- Carries a track's sprocket on the drive shaft and passes on 276 N m at peak, in both directions.
- Distances run outward from the end face of a 35 mm sleeve on the shaft, against which this part is clamped.
- Shaft: 28 mm, ending at 49, with an M10 thread in its end for a bolt and a 38 mm washer.
- Key: 8 wide, 45 long with round ends, centred at 24.5, standing 3 above the shaft.
- Sprocket: 12 thick, inner face at 29, bore 42.4, with four 11 mm holes on a 35 mm radius.
- The sprocket wears and must come off without the shaft.
- Yearly need: 400. Wet, muddy work.

The key decides the material. At 276 N m it pushes with 276/0.014 = 19.7 kN on 37 × 3 mm of keyway flank, which is 178 MPa. Mild steel at 235 would leave little for shocks, so the hub is C45. It is turned, bored and broached.

A 90 mm flange, 29 thick, brings the sprocket to its plane and gives the bolts room. Four M10 threads go right through it. Tightened to about 27 kN each, the bolts hold 4 × 27 × 0.15 × 35 = 567 N m by friction, twice the peak, so they aren't loaded in shear.

A 42 mm pilot centres the sprocket and runs on to 50. That is 1 mm past the shaft's end, so the end washer clamps the hub and not the shaft. The keyway's corners leave 3.2 mm of wall in the pilot, the hub's thinnest place.

CAD program (CadQuery, mm):

```python
"""Sprocket hub."""

import math
import cadquery as cq

LEAD_IN = 0.8  # chamfer on shaft ends and seats
TRACK_X = 520
DISC_T = 12
SPROCKET_BOLT_R = 35
HUB_D, HUB_PILOT_D, HUB_X = 90, 42, (485, 535)
SHAFT_END_D = 28
KEY = (8, 7)
KEYWAY_RISE = 3.3


def turned(profile):
    """Revolves corners (diameter, z) about the z axis."""
    points = [(d / 2, z) for d, z in profile]
    return cq.Workplane("XZ").polyline(points).close().revolve(360, (0, 0, 0), (0, 1, 0))


def shank(d, start, end):
    """The corners of a diameter from start to end, with a lead-in at the end."""
    return [(d, start), (d, end - math.copysign(LEAD_IN, end - start)), (d - 2 * LEAD_IN, end)]


def seat(d, mouth, floor):
    """The corners of a bore from its chamfered mouth to its floor."""
    return [(d + 2 * LEAD_IN, mouth), (d, mouth + math.copysign(LEAD_IN, floor - mouth)), (d, floor)]


def keyway(bore, width, rise, length):
    return cq.Workplane("XY").box(bore / 2 + rise, width, length, centered=(False, True, False))


HUB_L, HUB_FLANGE_T = HUB_X[1] - HUB_X[0], TRACK_X - DISC_T / 2 - HUB_X[0]

outside = [*shank(HUB_D, HUB_FLANGE_T, 0)[::-1], *shank(HUB_PILOT_D, HUB_FLANGE_T, HUB_L)]
hub = turned([*outside, *seat(SHAFT_END_D, HUB_L, 0)[:2], *seat(SHAFT_END_D, 0, HUB_L)[1::-1]])
hub = hub.cut(keyway(SHAFT_END_D, KEY[0], KEYWAY_RISE, HUB_L))
hub = hub.cut(
    cq.Workplane("XY")
    .polarArray(SPROCKET_BOLT_R, 45, 360, 4)
    .circle(10 / 2)
    .extrude(HUB_FLANGE_T)
)

result = hub
```
